- Top and front skin of a wheeled cabinet in which two tray carriers slide; people load trays through its top.
- Datum: x = 0 on the robot's vertical axis in front of the cabinet, y = 0 on the centre plane, z = 0 on the floor.
- Frame inside: its lowest front edge is at x 290, z 120; the deck's is at x 380, z 670.
- Carriers travel between x 510 and 1,359, within y ±393. Keep 25 mm from them.
- Guard posts rise through the top: outer faces at y ±455, x 956 to 991.
- Fixing screws on the deck, driven from above: (497, ±90) and (1,392, ±370). They hold stays, separate pieces that are welded inside the hood.
- A 6 mm wire, also a separate piece, is welded under the edge of the opening for the trays and rounds it from below.
- A side band, flush at y ±510 and x 1,622, starts 80.5 mm below the top at z 790. Its far corners have R220.
- Beams, the plate under them and cables enter through the front within y ±165, up to z 224.
- Floor clearance 110 mm. Hands touch every edge. 60 a year.

The hood has to cover the frame yet open wide for trays, so it is one strip of 1.5 mm DC01, laser cut, folded and rolled.

- **Nose:** it leans back 8°, roughly along the frame's own front, and clears it by 41 mm at the foot and 54 mm at the deck. An R140 round leads into the top.
- **Bay:** 927 x 914 mm. Its near edge at x 485 keeps 25 mm from the carriers, its sides pass the posts by 2 mm, and its far edge at x 1,412 leaves the last screws open to a driver.
- **Rim:** only 53 mm remains between the bay and the outside. A 40 mm chamfer and a drop to 80 mm below the top stiffen it and leave a 0.5 mm seam over the band.
- **Corners:** the folds stop where the sheet would have to curve two ways; separate pressed pieces are welded in there.
- **Front notch:** 350 mm wide, 10 mm clear on each side of what passes through.

Long cut edges get R0.3 for the hands.

The model, in CadQuery:

```python
"""Hood."""

import math
import cadquery as cq

SKIN = 1.5
SKIN_BEND = 2
EDGE_R, SEAM_L = 0.3, 100  # round on the cut edges of panels that a hand meets; the short edges that are butt welded to the pressed corners stay square
HEM_Z, RIM_Z = 110, 790
NOSE_X, NOSE_LEAN, KNUCKLE_R = 246, 8, 140
RIM_HALF, RIM_CHAMFER, RIM_DROP = 510, 40, 80
RIM_END, RIM_R = 1622, 220
END_X, END_Y = RIM_END - RIM_R, RIM_HALF - RIM_R  # centres of the far corners
BAY_FROM, BAY_TO, BAY_HALF, BAY_R = 485, 1412, 457, 35
NOTCH_HALF, NOTCH_TOP = 175, 330  # way through the nose for beams and cables


def cos(degrees):
    return math.cos(math.radians(degrees))


def tan(degrees):
    return math.tan(math.radians(degrees))


def on_arc(centre, radius, angle):
    return centre[0] + radius * cos(angle), centre[1] + radius * cos(90 - angle)


def nose(depth, z):
    """The point at height z that lies so deep behind the nose's face."""
    return NOSE_X + depth / cos(NOSE_LEAN) + (z - HEM_Z) * tan(NOSE_LEAN), z


def setback(angle):
    """From the sharp corner to where a bend of the skin begins."""
    return (SKIN_BEND + SKIN) * tan(angle / 2)


LIP = setback(45)
HOOD_HALF = RIM_HALF - RIM_CHAMFER - LIP


def rim_edge(plane, outer):
    """The rim's chamfer and drop, ending at this distance out; y = 0 on top."""
    bend = SKIN_BEND + SKIN
    upper = (outer - RIM_CHAMFER - LIP, -bend)
    lower = (outer - bend, -RIM_CHAMFER - LIP)
    return (
        cq.Workplane(plane)
        .moveTo(*on_arc(upper, bend, 90))
        .threePointArc(on_arc(upper, bend, 67.5), on_arc(upper, bend, 45))
        .lineTo(*on_arc(lower, bend, 45))
        .threePointArc(on_arc(lower, bend, 22.5), on_arc(lower, bend, 0))
        .lineTo(outer, -RIM_DROP)
        .lineTo(outer - SKIN, -RIM_DROP)
        .lineTo(*on_arc(lower, SKIN_BEND, 0))
        .threePointArc(on_arc(lower, SKIN_BEND, 22.5), on_arc(lower, SKIN_BEND, 45))
        .lineTo(*on_arc(upper, SKIN_BEND, 45))
        .threePointArc(on_arc(upper, SKIN_BEND, 67.5), on_arc(upper, SKIN_BEND, 90))
        .close()
    )


def hood_sheet():
    # nose, knuckle and top in one strip
    turn = 90 - NOSE_LEAN
    knuckle = (nose(0, RIM_Z)[0] + KNUCKLE_R * tan(turn / 2), RIM_Z - KNUCKLE_R)
    foot, bend_from = nose(0, HEM_Z - 15), on_arc(knuckle, KNUCKLE_R, 90 + turn)
    inside = KNUCKLE_R - SKIN
    hood = (
        cq.Workplane("XZ")
        .moveTo(*foot)
        .lineTo(*bend_from)
        .threePointArc(on_arc(knuckle, KNUCKLE_R, 90 + turn / 2), on_arc(knuckle, KNUCKLE_R, 90))
        .lineTo(END_X, RIM_Z)
        .lineTo(END_X, RIM_Z - SKIN)
        .lineTo(*on_arc(knuckle, inside, 90))
        .threePointArc(on_arc(knuckle, inside, 90 + turn / 2), on_arc(knuckle, inside, 90 + turn))
        .lineTo(*nose(SKIN, HEM_Z - 15))
        .close()
        .extrude(HOOD_HALF, both=True)
    )

    # folded edges along both sides of the nose and of the top
    up_nose = cq.Plane((foot[0], 0, foot[1]), (0, 1, 0), (tan(NOSE_LEAN), 0, 1))
    along_top = cq.Plane((knuckle[0], 0, RIM_Z), (0, 1, 0), (1, 0, 0))
    for plane, length in ((up_nose, math.dist(foot, bend_from)), (along_top, END_X - knuckle[0])):
        side = rim_edge(plane, RIM_HALF).extrude(length)
        hood = hood.union(side).union(side.mirror("XZ"))

    # far end with its round corners
    r = HOOD_HALF - END_Y
    end = (
        cq.Workplane("XY", origin=(0, 0, RIM_Z - SKIN))
        .moveTo(END_X, -HOOD_HALF)
        .threePointArc(on_arc((END_X, -END_Y), r, -45), (END_X + r, -END_Y))
        .lineTo(END_X + r, END_Y)
        .threePointArc(on_arc((END_X, END_Y), r, 45), (END_X, HOOD_HALF))
        .close()
        .extrude(SKIN)
    )
    across_end = cq.Plane((0, 0, RIM_Z), (1, 0, 0), (0, -1, 0))
    hood = hood.union(end).union(rim_edge(across_end, RIM_END).extrude(END_Y, both=True))

    # level hem
    hood = hood.cut(cq.Workplane("XY").box(END_X, 1200, HEM_Z, centered=(False, True, False)))

    bay = (
        cq.Workplane("XY", origin=((BAY_FROM + BAY_TO) / 2, 0, RIM_Z - 5))
        .placeSketch(cq.Sketch().rect(BAY_TO - BAY_FROM, 2 * BAY_HALF).vertices().fillet(BAY_R))
        .extrude(5)
    )
    top = NOTCH_TOP - HEM_Z
    notch = (
        cq.Workplane(cq.Plane((NOSE_X, 0, HEM_Z), (tan(NOSE_LEAN), 0, 1), (-1, 0, tan(NOSE_LEAN))))
        .workplane(offset=-5)
        .center((top - 50) / 2, 0)
        .placeSketch(cq.Sketch().rect(top + 50, 2 * NOTCH_HALF).vertices().fillet(20))
        .extrude(6)
    )
    return hood.cut(bay).cut(notch)


sheet = hood_sheet()


def is_long_and_sharp(edge):
    if edge.Length() <= SEAM_L:
        return False
    normals = [face.normalAt(edge.Center()) for face in edge.ancestors(sheet.val(), "Face").Faces()]
    return normals[0].dot(normals[-1]) < cos(60)


result = sheet.edges("%LINE").filter(is_long_and_sharp).fillet(EDGE_R)
```
